Lower panel of the left front door on a bus-shaped vending machine, 200 a year.

- Datum: lower hinge-side corner of the visible face; x to the free edge, y into the cabinet, z up.
- The neighbouring door starts at x 519.5, the cabinet frame at y 52. A recessed strip of the same door stands on the panel at z 307, with its face at y 18.
- A light strip, 8 deep, lies in front of it from y 3.
- A 30 x 20 tube comes down through the panel's top to z 4, at x 483 to 513 and y 19.5 to 39.5.
- Hinge half: welded on the hinge edge, z 150 to 190.
- Mock wheel, about 1.5 kg, centred on x 297, z 88: M4 screws from behind, at radius 135 (-20, 45, 135, 200°) and 163 (-10, 90, 190°).
- Earth stud M4 at x 75, y 30 on the top.
- Kicks, mop water, and 200 N of pull at the free edge.

Kicks and a pull at the edge call for depth rather than thick metal. I use 1.5 mm DC01, laser-cut and bent into a shallow pan with 50 mm flanges on all four sides, then welded to the door and powder-coated.

The pan is 514.5 mm wide and 307 high. That leaves 5 mm to the next door and 2 mm to the frame. Its top flange is the ledge for light strip and recessed strip, and its side flange gives the hinge a wide face to be welded to.

The top flange is notched 32 mm in from the free edge, and from y 19.5 to its rear edge. The tube passes through unbroken and is welded inside, so the pull goes into the tube and not into a fold.

Seven 4.5 mm holes take the wheel's screws from behind, which keeps their heads out of sight. A 4 mm hole in the top takes the pressed earth stud.

The model, in OpenSCAD:

```openscad
// Blue skirt: the lower panel of the left front door.
//
// x counts from the cabinet's middle and z from the floor, so the brief's
// datum lies at (-675, 0, 120); the axes point the same way.

$fn = 96;

SHEET = 1.5;
CLEAR = 4.5;  // clearance hole for M4
HALF = 675;
SKIRT_Z = 120;
LEDGE_Z = 427;
WAIST_IN = 18;
SKIRT_STUD = [-600, 30];
DOOR_DEPTH = 50;
SEAM_X = -158;
SEAM_GAP = 5;
BLUE_X = [-HALF, SEAM_X - SEAM_GAP / 2];
STUD_D = 4;
STILE = [30, 20];
STILE_Y = WAIST_IN + SHEET;
WHEEL_AT = [-378, 208];
DISC_SCREW_R = 135;
ARCH_BOSS_R = 163;
DRUM_SCREW_ANGLES = [-20, 45, 135, 200];
ARCH_BOSS_ANGLES = [-10, 90, 190];

eps = 0.1;

function polar(r, angles, at = [0, 0]) =
    [for (a = angles) at + r * [cos(a), sin(a)]];

WHEEL_SCREWS = concat(
    polar(DISC_SCREW_R, DRUM_SCREW_ANGLES, WHEEL_AT),
    polar(ARCH_BOSS_R, ARCH_BOSS_ANGLES, WHEEL_AT)
);

// Section of a folded sheet: the outer face of the flange stands on x = 0,
// with the sheet towards -x and an inside radius of t.
module folded(height, t = SHEET) {
    steps = $fn / 4;
    bend = [-2 * t, 2 * t];
    polygon(concat(
        [[-3 * t, 0]],
        polar(2 * t, [for (i = [0:steps]) -90 + 90 * i / steps], bend),
        [[0, height], [-t, height]],
        polar(t, [for (i = [0:steps]) -90 * i / steps], bend),
        [[-3 * t, t]]
    ));
}

// Flange along one edge of the sheet; the angle about y turns it outward.
module flange(x, z, angle, length, height) {
    translate([x, 0, z])
        rotate([0, angle, 0])
            linear_extrude(height = length)
                folded(height);
}

// An upright sheet with flanges on all four sides and open corners.
module pan(x0, x1, z0, z1, height, t = SHEET) {
    a = x0 + 2 * t;
    b = x1 - 2 * t;
    c = z0 + 2 * t;
    d = z1 - 2 * t;
    translate([a, 0, c])
        cube([b - a, t, d - c]);
    flange(x1, c, 0, d - c, height);    // right
    flange(b, z1, -90, b - a, height);  // top
    flange(x0, d, 180, d - c, height);  // left
    flange(a, z0, 90, b - a, height);   // bottom
}

// Way for the stile through a level flange.
module stile_notch() {
    width = SHEET + STILE[0] + 0.5;
    translate([BLUE_X[1] - width, STILE_Y, LEDGE_Z - SHEET - eps])
        cube([width, DOOR_DEPTH - STILE_Y + eps, SHEET + 2 * eps]);
}

module door_skirt() {
    difference() {
        pan(BLUE_X[0], BLUE_X[1], SKIRT_Z, LEDGE_Z, DOOR_DEPTH);

        for (p = WHEEL_SCREWS)
            translate([p[0], SHEET + eps, p[1]])
                rotate([90, 0, 0])
                    cylinder(d = CLEAR, h = SHEET + 2 * eps);

        translate([SKIRT_STUD[0], SKIRT_STUD[1], LEDGE_Z - SHEET - eps])
            cylinder(d = STUD_D, h = SHEET + 2 * eps);

        stile_notch();
    }
}

door_skirt();
```
